The lid closes a grinder's oil-filled gear drum and carries it from above. Datum: centre of its top face, angles seen from above, in mm.

- Drum rim: 12 below, 611 across; twelve M8 at radius 292 from 15°, and 8 mm pins at 30° and 210°. Pin spacing varies by 0.15 between parts.
- Bearings, lower faces 24 below: 68 x 15 at the centre; 62 x 16 at (118.0, 155.3); 52 x 15 at radius 224 (0°, 90°, 180°, 270°), at ±(93.7, 21.0) and at (−118.0, −155.3).
- Shaft seals: 55 outside at the centre, 47 over the 62 bearing.
- Holder: 140 across, seated 2 below, eight M8 at radius 56.
- Seal track: eight M5 at radius 242 from 22.5°.
- Breather: M12, 5 high, radius 115, 240°, flush.

Loads: 2.9 kN and 660 N m at the holder; 16 kN sideways at the 62 bearing, 24 kN at peak. 300 a year.

Nine bearing bosses on a plate 610 mm across suit a casting: sand-cast A356, with 3 mm of stock, but 2 mm on the boss faces, and 1.2° of draft. The outer face is flat and the mould parts there.

The rim is 12 mm thick. Inside it the web is 17 mm, because it carries the holder's load out to the wall. Bosses reach down to 24 mm, with cored pockets. The boss at the loaded bearing is 84 mm across, which leaves 11 mm round the seat; 24,000 / (62 × 16) = 24 MPa at peak is mild for the alloy. Each seat is 0.3 mm deeper than its bearing, so that the lid closes on the rim and not on the bearings.

Two tight holes would jam on pins whose spacing varies. One pin gets a reamed hole. The other gets a slot of 10 x 8.04 mm pointing at the first: 1 mm free each way along it, and almost none across. All seats are bored from these two.

The part in CadQuery (millimetres):

```python
"""Drum lid."""

import math
import cadquery as cq

PLATE_ORBIT = 224
BREATHER_AT, BREATHER_WELL, BREATHER_H = (115, 240), 28, 5  # near the axis, where the turning oil leaves air; it is sunk flush into the lid, as a gear that doesn't turn with the drum lies 6 above
CAST_STOCK = 3
DRAFT = 1.2
TOP_BEARING_Z = 180
LID_Z = 192
LID_TOP = 204
LID_D, LID_WEB, LID_BOLT_R, LID_BOLTS, DOWEL_TURN = 610, 17, 292, 12, 30
DOWEL_SLOT = (10, 8.04)  # the first dowel places the lid in a reamed hole; the second only clocks it, in this slot, which points at the first and is held to +-0.02 in width
BEARINGS = {6205: (25, 52, 15), 4205: (25, 52, 18), 206: (30, 62, 16), 6207: (35, 72, 17), 6008: (40, 68, 15), 6017: (85, 130, 22)}  # bore, outside, width
FLOAT = 0.3
SEALS = {"spindle": (48, 62, 8), "input": (40, 55, 6), "pinion": (35, 47, 7)}  # DIN 3760
MODULE = 3
CENTRE_TEETH, PLATE_TEETH, IDLER_TEETH = 20, 44, 47  # the first idlers are plate gears
WEAR_BOLT_R = 242
HOLDER_Z = 202
HOLDER_D = 140
HOLDER_BOLT_R = 56
PITCH = {3: 0.5, 4: 0.7, 5: 0.8, 6: 1, 8: 1.25, 10: 1.5, 12: 1.75, 16: 2}
CLEAR = {3: 3.4, 4: 4.5, 5: 5.5, 6: 6.6, 8: 9, 10: 11, 12: 13.5}


def polar(radius, angle, centre=(0, 0)):
    return (centre[0] + radius * math.cos(math.radians(angle)), centre[1] + radius * math.sin(math.radians(angle)))


def ring(radius, count, start=0):
    return [polar(radius, start + k * 360 / count) for k in range(count)]


def heading(start, end):
    return math.degrees(math.atan2(end[1] - start[1], end[0] - start[0]))


def between(first, first_distance, second, second_distance, side):
    """The axis of a gear that meshes with two others."""
    span = math.dist(first, second)
    swing = math.degrees(math.acos((first_distance**2 + span**2 - second_distance**2) / (2 * first_distance * span)))
    return polar(first_distance, heading(first, second) + side * swing, first)


CENTRE = (0, 0)
SPINDLE_AXES = ring(PLATE_ORBIT, 4)
FIRST = between(CENTRE, MODULE * (CENTRE_TEETH + PLATE_TEETH) / 2, SPINDLE_AXES[0], MODULE * PLATE_TEETH, 1)
SECOND = between(FIRST, MODULE * (PLATE_TEETH + IDLER_TEETH) / 2, SPINDLE_AXES[1], MODULE * (PLATE_TEETH + IDLER_TEETH) / 2, -1)
IDLER_AXES = [FIRST, (-FIRST[0], -FIRST[1]), (-SECOND[0], -SECOND[1]), SECOND]  # the last one has the 62 bearing
LID_SCREWS, DOWELS = ring(LID_BOLT_R, LID_BOLTS, 180 / LID_BOLTS), ring(LID_BOLT_R, 2, DOWEL_TURN)
HOLDER_SCREWS = ring(HOLDER_BOLT_R, 8)
WEAR_SCREWS = ring(WEAR_BOLT_R, 8, 22.5)


def at(points, tool, z=0, down=False):
    """Copies of a hole on a face that looks up, or down."""
    return cq.Compound.makeCompound([tool.moved(cq.Location((x, y, z), (180 * down, 0, 0))) for x, y in points])


def bore(d, depth, lead=0):
    """A flat-bottomed hole into a face, with a lead-in."""
    origin, inward = cq.Vector(0, 0, 0), cq.Vector(0, 0, -1)
    hole = cq.Solid.makeCylinder(d / 2, depth, origin, inward)
    return hole.fuse(cq.Solid.makeCone(d / 2 + lead, d / 2, lead, origin, inward)) if lead else hole


def tapped_hole(d, depth):
    """A blind thread, drilled three pitches deeper."""
    return bore(d, depth).fuse(bore(d - PITCH[d], depth + 3 * PITCH[d]))


def lean(height):
    return height * math.tan(math.radians(DRAFT))


def boss(d, height):
    """A cast boss that rises from z = 0 out of a fillet."""
    r = d / 2
    return (
        cq.Workplane("XZ")
        .polyline([(0, -1), (r + 6, -1), (r + 6, 0), (r + 1.5 * lean(height), 0), (r, height), (0, height)])
        .close()
        .revolve()
        .edges(cq.selectors.RadiusNthSelector(1))
        .fillet(4)
    )


def drum_lid_casting():
    """The bosses are up. The finished outer face is z = 0, and the mould parts at the cast one, 3 below it. The web carries the head's load from the holder out to the wall."""
    r, joint, reach = LID_D / 2, LID_TOP - LID_Z + CAST_STOCK, LID_TOP - TOP_BEARING_Z + 2
    casting = (
        cq.Workplane("XZ")
        .polyline([(0, -CAST_STOCK), (r, -CAST_STOCK), (r - lean(joint), joint), (r - 32, joint), (r - 35, LID_WEB), (0, LID_WEB)])
        .close()
        .revolve()
    )
    for places, d in ((IDLER_AXES[:3] + SPINDLE_AXES, 70), ([SECOND], 84), ([CENTRE], 134)):
        for x, y in lid_side(places):
            casting = casting.union(boss(d, reach - LID_WEB).translate((x, y, LID_WEB)))
    return casting


def lid_side(points):
    """Places in the drum, as they lie on the lid when it is turned over."""
    return [(x, -y) for x, y in points]


joint, bosses, recess = LID_TOP - LID_Z, LID_TOP - TOP_BEARING_Z, LID_TOP - HOLDER_Z
lid = drum_lid_casting().intersect(cq.Workplane("XY").circle(LID_D).extrude(bosses))
lid = lid.cut(cq.Workplane("XY", origin=(0, 0, joint)).circle(LID_D / 2 + 1).circle(LID_D / 2 - 32).extrude(bosses - joint))

for places, (_, d, width) in ((IDLER_AXES[:3] + SPINDLE_AXES, BEARINGS[6205]), ([SECOND], BEARINGS[206])):
    lid = lid.cut(at(lid_side(places), bore(d, width + FLOAT, 0.8), bosses))
    lid = lid.cut(at(lid_side(places), bore(d - 8, 17), bosses))
lid = lid.cut(at([CENTRE], bore(68, 15 + FLOAT, 0.8), bosses))
lid = lid.cut(at([CENTRE], bore(60, 16), bosses))

lid = lid.cut(at([CENTRE], bore(HOLDER_D, recess), down=True))
lid = lid.cut(at([CENTRE], bore(SEALS["input"][1], bosses, 0.5), recess, down=True))
lid = lid.cut(at(lid_side([SECOND]), bore(SEALS["pinion"][1], joint, 0.5), down=True))

breather = lid_side([polar(*BREATHER_AT)])
lid = lid.cut(at(breather, bore(BREATHER_WELL, BREATHER_H), down=True))
lid = lid.cut(at(breather, bore(12, LID_WEB), down=True))

lid = lid.cut(at(lid_side(WEAR_SCREWS), tapped_hole(5, 10), down=True))
lid = lid.cut(at(HOLDER_SCREWS, tapped_hole(8, 15), recess, down=True))
lid = lid.cut(at(lid_side(LID_SCREWS), bore(CLEAR[8], joint), joint))

hole, slot = lid_side(DOWELS)
lid = lid.cut(at([hole], bore(8, joint, 0.5), joint))
lid = lid.cut(cq.Workplane("XY", origin=(*slot, 0)).slot2D(*DOWEL_SLOT, heading(slot, hole)).extrude(joint))
lid = lid.edges(
    cq.selectors.BoxSelector((slot[0] - 6, slot[1] - 6, joint - 0.1), (slot[0] + 6, slot[1] + 6, joint + 0.1))
).chamfer(0.5)

result = lid
```
